Frame of a hand-carried pipe groover; 1,000 a year. x runs forward from the gear housing's joint face, z up from the drive shaft's axis.
- Front needle bearing: 58.74 mm outside, x = 5 to 30.4; pushed down with 61 kN.
- Feed screw's bushing: M32 × 1.5, upright at x = 54.8, flange seat at z = 119; pushed up with 40 kN.
- Slide block: 50.8 mm wide, runs on an upright face at x = 34.8. Its 37.9 mm tongue reaches back to x = 16.9, where retainers 53 mm wide overall hold it. It moves 14.5 mm.
- Depth stop: 16 mm stem at x = 26, 22 mm knob landing at z = 139.5; pushes the deck down with up to 40 kN.
- Gear housing: 127 mm recess, 3 mm deep, lifted with 21 kN.
- Crank bushing: 15.875 mm, 70 mm from the axis, 35° off vertical towards −y.
- Pipe-stop plate: seat at x = 31.5.
- Two ¾ in NPT support bars, one each side, at x = 17, z = −30.5.
- Also fixed to the frame: the gear housing by five M5 screws and a 4 mm dowel, the pipe-stop plate by four M6 screws, a ¼-28 grease fitting for the needle bearing in the floor of the −y support bar's hole, and the gauges' chain by a 2.5 mm pin in the deck.
- Carried with one gloved hand on wet sites.

The deck is pushed up while the bearing below is pushed down, so the body works like a clamp and its throat sees tension. I choose ductile iron, sand cast: one pattern replaces a jig full of welded plates at 1,000 a year.

Two ribs, 70 mm apart at the slide face, run from the bearing boss up under the deck and leave the block room between them. At the feed screw the deck is 19.6 mm thick after its underside is milled flat for the bushing's flange.

The slide's face is milled at x = 34.8. A 38 mm window behind it guides the tongue with 0.1 mm play, and a wider pocket from the rear takes the retainers. A 2.5 mm spigot, 126.95 mm across, carries the housing's 21 kN, so its screws need not take it in shear.

The outside has draft along the shaft's axis, mostly 3°. The handle is cast in one with the deck; its finger opening is 111 mm wide and needs a core. A large hand is about 95 mm across the knuckles and a work glove adds some 10 mm, so an opening of 86 mm would be about 19 mm short. The handle is 149 mm outside, which keeps the arms at least 19 mm wide. The deck is 152 mm wide at the joint face, as wide as the back plate, whose sides run straight up into it. Against a frame with the 86 mm opening, all this costs about 0.6 kg of iron. Fitting faces are machined and the rest is painted.

CAD program (build123d, mm):

```python
"""Body."""

from functools import cache
from math import acos, atan2, cos, degrees, hypot, radians, sin, tan
from build123d import *

DRAFT = 3
SLOPE = tan(radians(DRAFT))
PLAY = 0.05
NIP = 0.02
MODULE = 2
GEAR_TEETH = 57
PINION_TEETH = 13
CENTRES, CRANK_ANGLE = MODULE * (GEAR_TEETH + PINION_TEETH) / 2, 125
CRANK_Y, CRANK_Z = CENTRES * cos(radians(CRANK_ANGLE)), CENTRES * sin(radians(CRANK_ANGLE))
PLATE_R, PLATE_T = 76, 13
FACE_X, SEAT_X, SEAT_TOP, SEAT_R, TOWER_R, BLEND_R = 34.8, 31.5, 38.5, 55, 55, 3
DECK_W, DECK_FRONT, DECK_CORNER, DECK_TOP, DECK_UNDER, ARM_UNDER = 2 * PLATE_R, 85, 32, 141.5, 113, 116.5  # the deck's sides run flush with the plate's
HANDLE_X0, HANDLE_X1, HANDLE_TOP, HANDLE_UNDER, HANDLE_W = -69, -54, 158.5, 141, 149
GRIP_W, GRIP_X, EDGE_R, HANDLE_BLEND = 111, -16, 6, 1.5  # a large hand in a work glove is about 105 wide
GUSSET_X, GUSSET_Z, GUSSET_T = -36, 90, 10
RIB_FOOT, RIB_ANGLE, RIB_GAP = 63, 60, 70
LEDGE_Z, LEDGE_T, LEDGE = 60, 9, ((4, 68), (15, 66.5), (34, 52.5))  # the ledges end on the plate's flat, clear of its rounded edge
KEEL_T, KEEL_X, KEEL_Z = 14.5, 17, -58
BOSS_X, BOSS_Z, BOSS_R, BOSS_APEX, BOSS_END = 17, -30.5, 17, 34.3, 76
BOSS_FLAT_X = 34.1  # behind the pipe-stop plate's face, so that a large pipe's end meets the plate only
NPT_D = 26.67
NPT_TAPER = 1 / 16
NPT_DRILL = 25.4 * 59 / 64
NPT_FLOOR, NPT_RUN_OUT = 55, 3
NPT_MEAN_D = round(NPT_D - NPT_TAPER * (BOSS_END - NPT_FLOOR - NPT_RUN_OUT) / 2, 1)  # the taper thread is drawn at its mean diameter
FLAT_Z, FLAT_W = 139.5, 25.4
RELIEF_Z, RELIEF_W, CUTTER_R = 119, 60, 10  # the milled underside of the deck
WINDOW_W, WINDOW_Z, WINDOW_X, WEB_X = 38, 47, 16, 17  # the window's floor lies behind the web's back, clear of the tongue
POCKET_W, POCKET_Z0, POCKET_Z1, POCKET_R = 54.5, 70.5, 112, 8
SPIGOT_D = 127
SPIGOT_H = 2.5
NEEDLE_D = 58.74
NEEDLE_X = 5
LIP_D = 52
NEEDLE_SEAT = NEEDLE_D - NIP
FITTING_D = 6.35
FITTING_PITCH = 25.4 / 28
FITTING_TAP = 6.5
FLANGE_R = 77
LOBE_SPOT_D = 69  # the rear is faced a little wider than the gear housing's flange round the crank
HOUSING_DRAFT = 2
BOLT_R, BOLT_ANGLES, LOBE_BOLT_R = 71.5, (55, 222, 270, 318), 27.5
BOLT_TAP, BOLT_DRILL = 9.2, 10.4
DOWEL_ANGLE = 100
DOWEL_D = 4
DOWEL_DEPTH = 10
BUSH_D = 15.875
BUSH_L = 9.525
BUSH_FORE_X = 14
BUSH_SEAT_D = 24
DRIVE_PIN_D = 2.5
COVER_T = 3.04
COVER_SCREW_Y = 36
COVER_SCREW_Z = 25.5
SINK_HOLE = 9
COVER_TAP, COVER_DRILL = 10.6, 12.2
GASKET_SEAT, GROOVE_W = 15.9, 8.7
GROOVE_X = SEAT_X + COVER_T + GASKET_SEAT + GROOVE_W / 2
FEED_TOP = 182.5
FEED_HOLE = 26.5
NUT_D = 32
NUT_PITCH = 1.5
NUT_TAP = 14.3
NUT_DRILL = 16.6
STOP_X = 26
STOP_HOLE = 16.2
CHAIN_X = 2.5
CHAIN_PIN_Y = -64.5
CHAIN_PIN_DEPTH = 6.5


def polar(r, angle, about=(0, 0)):
    return about[0] + r * cos(radians(angle)), about[1] + r * sin(radians(angle))


def deck_top(x):
    return DECK_TOP - x * SLOPE


CRANK = (CRANK_Y, CRANK_Z)
BOLTS = [*(polar(BOLT_R, a) for a in BOLT_ANGLES), polar(LOBE_BOLT_R, CRANK_ANGLE, CRANK)]
DOWEL = polar(LOBE_BOLT_R, DOWEL_ANGLE, CRANK)
COVER_SCREWS = [(y * COVER_SCREW_Y, z * COVER_SCREW_Z) for y, z in ((-1, 1), (1, 1), (1, -1), (-1, -1))]


def belt(*circles):
    """The outline of a belt round circles (x, y, r), taken anticlockwise; a circle of negative radius presses on its back."""
    ways = [degrees(atan2(v - y, u - x) - acos((r - s) / hypot(u - x, v - y)))
            for (x, y, r), (u, v, s) in zip(circles, circles[1:] + circles[:1])]
    with BuildSketch() as outline:
        with BuildLine():
            arcs = [CenterArc((x, y), abs(r), a + 180 * (r < 0), (b - a) % 360 - 360 * (r < 0)) for (x, y, r), a, b in zip(circles, ways[-1:] + ways, ways)]
            for arc, after in zip(arcs, arcs[1:] + arcs[:1]):
                Line(arc @ 1, after @ 0)
        make_face()
    return outline.sketch


def shield(r, top):
    """Round below, square above."""
    with BuildSketch() as outline:
        with BuildLine():
            ThreePointArc((-r, 0), (0, -r), (r, 0))
            Polyline((r, 0), (r, top), (-r, top), (-r, 0))
        make_face()
    return outline.sketch


def oblong(width, z0, z1, radius=0):
    with BuildSketch() as outline:
        with Locations((0, (z0 + z1) / 2)):
            Rectangle(width, z1 - z0)
        if radius:
            fillet(outline.vertices(), radius)
    return outline.sketch


def turned(*corners):
    """A solid of revolution about z. A corner is (diameter, z) or (diameter, z, chamfer); a negative chamfer is a radius."""
    with BuildPart() as piece:
        with BuildSketch(Plane.XZ) as section:
            with BuildLine():
                Polyline([(d / 2, z) for d, z, *_ in corners], close=True)
            make_face()
            for d, z, size in (c for c in corners if len(c) == 3):
                (chamfer if size > 0 else fillet)(section.vertices().sort_by_distance((d / 2, z))[0], abs(size))
        revolve(axis=Axis.Z)
    return piece.part


def holes(plane, spots, d, depth, point=False):
    """Cuts holes along the plane's normal in the part being built, flat or with a drill's point."""
    tool = turned((0, 0), (d, 0), (d, depth), (0, depth + 0.3 * d * point))
    add([plane.location * Pos(*spot) * tool for spot in spots], mode=Mode.SUBTRACT)


def tapped(plane, spots, d, pitch, thread, depth):
    holes(plane, spots, d, thread)
    holes(plane, spots, round(d - pitch, 1), depth, point=True)


def front(x):
    return Plane.YZ.offset(x)


def back(x):
    """Looks to the rear; its spots are those of front(), flipped."""
    return Plane((x, 0, 0), x_dir=(0, 1, 0), z_dir=(-1, 0, 0))


def flipped(spots):
    return [(u, -v) for u, v in spots]


def way(origin, direction):
    return Plane(origin, z_dir=direction)


def drafted(outline, x0, x1, angle=DRAFT):
    """An outline (y, z) drawn out from x0 to x1, narrowing by the draft."""
    with BuildPart() as prism:
        with BuildSketch(front(x0)):
            add(outline)
        extrude(amount=x1 - x0)
        draft(prism.faces().filter_by(Axis.X, reverse=True), (front if x1 > x0 else back)(x0), angle)
    return prism.part


def mirrored(*side):
    """An outline in plan, from the corners on one side."""
    return Polygon(*flipped(side), *side[::-1], align=None, mode=Mode.PRIVATE)


def seams(builder):
    """The edges where the last feature met the rest, in front of the joint face."""
    return builder.edges(Select.NEW).filter_by(lambda e: e.center().X > 0.1)


def deck_slab(*side_view):
    """A side view, cut to the deck's plan."""
    with BuildPart() as slab:
        with BuildSketch() as plan:
            add(mirrored((HANDLE_X0, HANDLE_W / 2), (0, DECK_W / 2), (DECK_FRONT, DECK_W / 2 - DECK_FRONT * SLOPE)))
            fillet(plan.vertices().group_by(Axis.X)[-1], DECK_CORNER)
        extrude(amount=FEED_TOP)
        with BuildSketch(Plane.XZ):
            Polygon(*side_view, align=None)
        extrude(amount=DECK_W, both=True, mode=Mode.INTERSECT)
    return slab.part


def grip_hole(top):
    """The opening for the fingers, between deck and handle."""
    with BuildPart() as hole:
        with BuildSketch() as plan:
            add(mirrored((HANDLE_X0, GRIP_W / 2), (GRIP_X, GRIP_W / 2 - 1.5)))
            fillet(plan.vertices().group_by(Axis.X)[-1], 9.5)
        extrude(amount=top)
    return hole.part


def near(shapes, *spots):
    return [shapes.sort_by_distance(spot)[0] for spot in spots]


def both(x, y, z):
    return (x, -y, z), (x, y, z)


def arm_under(x):
    return ARM_UNDER - x * SLOPE


def body_frame():
    """Back plate, deck and the arms of the handle."""
    rear = (HANDLE_X0 + HANDLE_X1) / 2
    with BuildPart() as frame:
        add(deck_slab((rear, arm_under(rear)), (0, ARM_UNDER), (0, DECK_UNDER), (DECK_FRONT, DECK_UNDER + DECK_FRONT * SLOPE),
                      (DECK_FRONT, deck_top(DECK_FRONT)), (rear, deck_top(rear))))
        add(drafted(shield(PLATE_R, ARM_UNDER), 0, PLATE_T))
        fillet(near(frame.edges(), (PLATE_T, 0, DECK_UNDER)), 6)
        fillet(near(frame.edges(), (PLATE_T, 0, -PLATE_R)), 5)
        fillet(near(frame.faces(), (0, 0, FEED_TOP))[0].edges().sort_by(Axis.X)[1:], 9.5)
        add(grip_hole(HANDLE_TOP), mode=Mode.SUBTRACT)
        fillet(near(frame.edges(), (GRIP_X, 0, DECK_TOP), (GRIP_X, 0, ARM_UNDER), *both(GUSSET_X, DECK_W / 2, ARM_UNDER)), EDGE_R)
    return frame.part


def body_handle():
    with BuildPart() as handle:
        add(deck_slab((HANDLE_X0, arm_under(HANDLE_X0)), (HANDLE_X1, arm_under(HANDLE_X1)), (HANDLE_X1, HANDLE_TOP), (HANDLE_X0, HANDLE_TOP)))
        add(grip_hole(HANDLE_UNDER), mode=Mode.SUBTRACT)
        rear = (HANDLE_X0 + HANDLE_X1) / 2
        fillet(near(handle.edges(), *both(rear, HANDLE_W / 2, HANDLE_TOP)), 13)
        fillet(near(handle.edges(), *both(rear, GRIP_W / 2, HANDLE_UNDER)), 3)
        ends = handle.faces().filter_by(Axis.X).edges()
        fillet([*ends, *near(handle.edges(), *both(rear, HANDLE_W / 2, ARM_UNDER), *both(rear, GRIP_W / 2, ARM_UNDER))], EDGE_R)
    return handle.part


def body_gussets():
    with BuildPart() as gussets:
        top = arm_under(GUSSET_X) + EDGE_R
        add(deck_slab((GUSSET_X, top), (GUSSET_X, top - EDGE_R), (-7, GUSSET_Z), (0, GUSSET_Z - 1), (0, top)))
        with BuildSketch() as gap:
            add(mirrored((GUSSET_X, DECK_W / 2 - GUSSET_T + 1), (0.5, DECK_W / 2 - GUSSET_T)))
            fillet(gap.vertices().group_by(Axis.X)[-1], BLEND_R)
        extrude(amount=DECK_TOP, mode=Mode.SUBTRACT)
        fillet(near(gussets.edges(), *both(-7, DECK_W / 2 - GUSSET_T / 2, GUSSET_Z)), 6)
        fillet(gussets.edges().filter_by(GeomType.LINE).filter_by(lambda e: 0.5 < abs((e % 0).X) < 0.9), BLEND_R)
    return gussets.part


def body_bosses():
    """The bosses for the support bars."""
    nose = BOSS_APEX - BOSS_R
    with BuildPart() as bosses:
        with BuildSketch(Plane.XZ):
            add(belt((-nose, BOSS_Z, BOSS_R + 2 * nose * SLOPE), (nose, BOSS_Z, BOSS_R)))
        extrude(amount=BOSS_END, both=True)
        with BuildSketch():
            add(mirrored((0, BOSS_END), (DECK_FRONT, BOSS_END - DECK_FRONT * SLOPE)))
        extrude(amount=-PLATE_R, mode=Mode.INTERSECT)
        fillet(near(bosses.edges(), *both(FACE_X, BOSS_END, BOSS_Z)), 2)
    return bosses.part


def body_tower():
    """The bearing boss with the side bosses; it runs up into the two ribs under the deck."""
    rise = tan(radians(RIB_ANGLE))
    with BuildPart() as tower:
        add(drafted(shield(TOWER_R, RELIEF_Z + 5), 0, DECK_FRONT))
        with BuildSketch(Plane.XZ):
            Polygon((FACE_X, 0), (DECK_FRONT, 0), (DECK_FRONT, RIB_FOOT + (DECK_FRONT - FACE_X) * rise), (FACE_X, RIB_FOOT), align=None)
        extrude(amount=DECK_W, both=True, mode=Mode.SUBTRACT)
        fillet(near(tower.edges(), *both(GROOVE_X, TOWER_R, RIB_FOOT + (GROOVE_X - FACE_X) * rise)), 4)
        with BuildSketch() as gap:
            add(mirrored((FACE_X, RIB_GAP / 2), (DECK_FRONT, RIB_GAP / 2 + (DECK_FRONT - FACE_X) * SLOPE)))
            fillet(gap.vertices().group_by(Axis.X)[0], BLEND_R)
        extrude(amount=DECK_TOP, mode=Mode.SUBTRACT)
        add(body_bosses())
        fillet(seams(tower), EDGE_R)
    return tower.part


def body_keel():
    with BuildPart() as keel:
        add(drafted(oblong(KEEL_T, 1.5 - PLATE_R, -PLATE_R / 2), 5, SEAT_X - 0.5))
        with BuildSketch(Plane.XZ):
            Polygon((KEEL_X, 1.5 - PLATE_R), (SEAT_X, 1.5 - PLATE_R), (SEAT_X, KEEL_Z), align=None)
        extrude(amount=KEEL_T, both=True, mode=Mode.SUBTRACT)
        fillet(keel.edges().filter_by(lambda e: e.center().X > 6 and e.center().Z < -PLATE_R / 2 - 3), BLEND_R)
    return keel.part


def body_ledges():
    with BuildPart() as ledges:
        add(drafted(oblong(2 * FLANGE_R, LEDGE_Z - LEDGE_T / 2, LEDGE_Z + LEDGE_T / 2), 0, FACE_X, HOUSING_DRAFT))
        with BuildSketch() as plan:
            add(mirrored(*LEDGE))
            fillet(plan.vertices().group_by(Axis.X)[1], 12)
        extrude(amount=DECK_TOP, mode=Mode.INTERSECT)
        fillet(ledges.edges().filter_by(lambda e: abs(e.center().Y) > TOWER_R and abs((e % 0).Z) < 0.5), BLEND_R)
    return ledges.part


@cache
def body_casting():
    with BuildPart() as body:
        add(body_frame())
        for feature in (body_tower(), body_keel(), body_ledges()):
            add(feature)
            fillet(seams(body), BLEND_R)
        add(body_handle())
        fillet(body.edges(Select.NEW).filter_by(lambda e: e.center().Z > deck_top(HANDLE_X1) - 9.6), HANDLE_BLEND)
        add(body_gussets())
        fillet(near(body.edges(), (0, 0, ARM_UNDER)), BLEND_R)
        with BuildSketch(front(FACE_X)):
            Rectangle(2 * PLATE_R, 2 * RIB_FOOT - 2)
        extrude(amount=DECK_FRONT, mode=Mode.SUBTRACT)
    return body.part


def countersink(d):
    return turned((0, 0), (d, 0), (0, d / 2))


with BuildPart() as body:
    add(body_casting())
    holes(back(0), flipped([CRANK]), LOBE_SPOT_D, PLATE_T)
    with BuildSketch(front(0)):
        Circle((SPIGOT_D - PLAY) / 2)
    extrude(amount=-SPIGOT_H)
    with BuildSketch(front(BOSS_FLAT_X)):
        add(oblong(2 * FLANGE_R, BOSS_Z - BOSS_R, BOSS_Z + BOSS_R))
    extrude(amount=PLATE_T, mode=Mode.SUBTRACT)
    with BuildSketch(front(SEAT_X)):
        add(shield(SEAT_R, SEAT_TOP))
    extrude(amount=PLATE_T, mode=Mode.SUBTRACT)
    with BuildSketch(front(FACE_X)):
        add(oblong(RELIEF_W, RIB_FOOT, RELIEF_Z, CUTTER_R))
    extrude(amount=DECK_FRONT, mode=Mode.SUBTRACT)
    with BuildSketch(front(WINDOW_X)):
        add(oblong(WINDOW_W, WINDOW_Z, RELIEF_Z, CUTTER_R))
    extrude(amount=DECK_FRONT, mode=Mode.SUBTRACT)
    with BuildSketch(front(0)):
        add(oblong(POCKET_W, POCKET_Z0, POCKET_Z1, POCKET_R))
    extrude(amount=WEB_X, mode=Mode.SUBTRACT)
    with BuildSketch(Plane.XY.offset(FLAT_Z)):
        SlotCenterPoint((STOP_X, -DECK_W / 2), (STOP_X, 0), FLAT_W)
    extrude(amount=PLATE_T, mode=Mode.SUBTRACT)
    holes(front(-SPIGOT_H), [(0, 0)], LIP_D, SEAT_X)
    holes(front(NEEDLE_X), [(0, 0)], NEEDLE_SEAT, SEAT_X)
    holes(back(BUSH_FORE_X), flipped([CRANK]), BUSH_SEAT_D, BUSH_FORE_X + SPIGOT_H)
    holes(front(BUSH_FORE_X), [CRANK], BUSH_D, BUSH_L + 2)
    holes(front(0), [DOWEL], DOWEL_D - NIP, DOWEL_DEPTH + 2, point=True)
    tapped(front(0), BOLTS, 5, 0.8, BOLT_TAP, BOLT_DRILL)
    tapped(back(SEAT_X), flipped(COVER_SCREWS), 6, 1, COVER_TAP, COVER_DRILL)
    add([back(SEAT_X).location * Pos(*spot) * countersink(SINK_HOLE) for spot in COVER_SCREWS], mode=Mode.SUBTRACT)
    holes(Plane.XY.offset(RELIEF_Z), [(STOP_X, 0)], STOP_HOLE, DECK_TOP)
    holes(Plane.XY.offset(RELIEF_Z), [(GROOVE_X, 0)], FEED_HOLE, DECK_TOP)
    holes(Plane.XY.offset(RELIEF_Z), [(GROOVE_X, 0)], NUT_D, NUT_TAP)
    holes(Plane.XY.offset(RELIEF_Z), [(GROOVE_X, 0)], NUT_D - NUT_PITCH, NUT_DRILL, point=True)
    holes(way((CHAIN_X, CHAIN_PIN_Y, DECK_TOP), (0, 0, -1)), [(0, 0)], DRIVE_PIN_D, CHAIN_PIN_DEPTH, point=True)
    for side in (-1, 1):
        floor = way((BOSS_X, side * NPT_FLOOR, BOSS_Z), (0, side, 0))
        holes(floor, [(0, 0)], NPT_DRILL, BOSS_END)
        holes(floor.offset(NPT_RUN_OUT), [(0, 0)], NPT_MEAN_D, BOSS_END)
    tapped(way((BOSS_X, -NPT_FLOOR, BOSS_Z), (0, 1, 0)), [(0, 0)], FITTING_D, FITTING_PITCH, FITTING_TAP, NPT_FLOOR)

result = body.part
```
